- Datum: motor axis at its flange face; z along the shaft, x toward the housing, y up.
- Holds a 400 W, 1.6 kg servo that drives a robot's forearm roll by belt.
- Motor: 60 mm flange, 50 mm pilot, four M4 threads on 70 mm at 45°.
- Housing: a flat face at x 31, with M5 threads at z 28, y ±42. The belt enters through an opening in it, which ends at z 20 and beside the motor's flange face spans y −40 to +35.
- Belt: runs toward +x, centred at z 12. Up to about 3.8 N m on a 38.2 mm pitch circle. It needs at least 2 mm of centre adjustment.
- A cast cap surrounds it. Near the housing its wall lies at z 38.5, with corners of radius 35.5 about (z 3, y −32) and 29.5 about (z 9, y +40).
- Sealed, greasy room; 300 a year.

At peak one strand of the belt pulls 3.8 / 0.0191 = 200 N harder than the other. Both pull toward the housing: with 50 N left in the slack one, that makes 250 + 50 = 300 N, which presses the bracket onto its face. Sheet is enough: 3 mm DC01, laser cut, bent and zinc-plated.

The web lies on the motor's flange. Two feet, 16 mm wide, fold forward onto the housing on one bend line, so one stroke makes both. The 68 mm between them leaves the belt free.

The pilot's window and the four screw holes are slots with 3 mm of travel. The motor slides in them to tension the belt while the bracket stays fixed.

The feet end at z 33. A square lower corner there would come within 0.5 mm of the cap's curved wall. Rounding the outer corners to 8 mm opens that to about 3 mm. Reliefs beside the feet keep the bends from tearing the web.

The model, in CadQuery:

```python
"""Motor bracket."""

import math
import cadquery as cq

CLEAR = {3: 3.4, 4: 4.5, 5: 5.5, 6: 6.6, 8: 9, 10: 11, 12: 13.5}
SERVO_PILOT, SERVO_PCD = 50, 70
PLATE_T = 3.04
GEARBOX_Y = (-76, 70)
J4_MOTOR_X, J4_CENTRES = 219, 107  # for a 365-5M belt
BRACKET_HALF, BRACKET_FOOT, BRACKET_END, BRACKET_R = 50, 16, 252, 3
BRACKET_TOE_R = 8  # on the feet's outer corners, which lie close to the cap's cast wall
TRAVEL = 4  # the slots in this bracket have 1 less

BRACKET_FOOT_X = J4_CENTRES + GEARBOX_Y[0]
BRACKET_H = BRACKET_END - J4_MOTOR_X
inner, root = BRACKET_HALF - BRACKET_FOOT, BRACKET_FOOT_X - PLATE_T - BRACKET_R

# half of the web, with a relief beside the foot
relief, corner_r = 3, 6
(u1, v1), (u2, v2) = (-4, BRACKET_HALF - corner_r), (-26, 26)  # centres of the rounded corners
length = math.hypot(u2 - u1, v2 - v1)
du, dv = corner_r * (v2 - v1) / length, corner_r * (u1 - u2) / length
web = (
    cq.Workplane("XY")
    .moveTo(BRACKET_FOOT_X + 1, 0)
    .lineTo(BRACKET_FOOT_X + 1, inner - relief)
    .lineTo(BRACKET_FOOT_X - 9, inner - relief)
    .threePointArc(
        (BRACKET_FOOT_X - 9 - relief / 2, inner - relief / 2),
        (BRACKET_FOOT_X - 9, inner),
    )
    .lineTo(root, inner)
    .lineTo(root, BRACKET_HALF)
    .lineTo(u1, BRACKET_HALF)
    .tangentArcPoint((u1 + du, v1 + dv), relative=False)
    .lineTo(u2 + du, v2 + dv)
    .tangentArcPoint((u2 - corner_r, v2), relative=False)
    .lineTo(u2 - corner_r, 0)
    .close()
    .extrude(PLATE_T)
)

# one foot, bent up from the web
bend_z, outer_r = PLATE_T + BRACKET_R, PLATE_T + BRACKET_R
c = math.sqrt(0.5)
foot = (
    cq.Workplane("XZ", origin=(0, inner, 0))
    .moveTo(root, 0)
    .threePointArc((root + outer_r * c, bend_z - outer_r * c), (BRACKET_FOOT_X, bend_z))
    .lineTo(BRACKET_FOOT_X, BRACKET_H)
    .lineTo(BRACKET_FOOT_X - PLATE_T, BRACKET_H)
    .lineTo(BRACKET_FOOT_X - PLATE_T, bend_z)
    .threePointArc((root + BRACKET_R * c, bend_z - BRACKET_R * c), (root, PLATE_T))
    .close()
    .extrude(-BRACKET_FOOT)
    .faces(">Z")
    .edges(">Y")
    .fillet(BRACKET_TOE_R)
)

part = web.union(foot).mirror("XZ", union=True)

# slots for the motor's pilot and screws
pilot_slot = (
    cq.Workplane("XY", origin=(0, 0, -1))
    .slot2D(SERVO_PILOT + 0.5 + TRAVEL - 1, SERVO_PILOT + 0.5)
    .extrude(PLATE_T + 2)
)
spacing = SERVO_PCD * math.sqrt(0.5)
screw_slots = (
    cq.Workplane("XY", origin=(0, 0, -1))
    .rarray(spacing, spacing, 2, 2)
    .slot2D(CLEAR[4] + TRAVEL - 1, CLEAR[4])
    .extrude(PLATE_T + 2)
)

# screw holes through the feet
foot_y = BRACKET_HALF - BRACKET_FOOT / 2
foot_holes = (
    cq.Workplane("YZ", origin=(BRACKET_FOOT_X + 1, 0, 0))
    .pushPoints([(s * foot_y, BRACKET_H - 5) for s in (1, -1)])
    .circle(CLEAR[5] / 2)
    .extrude(-(PLATE_T + 2))
)

result = part.cut(pilot_slot).cut(screw_slots).cut(foot_holes)
```
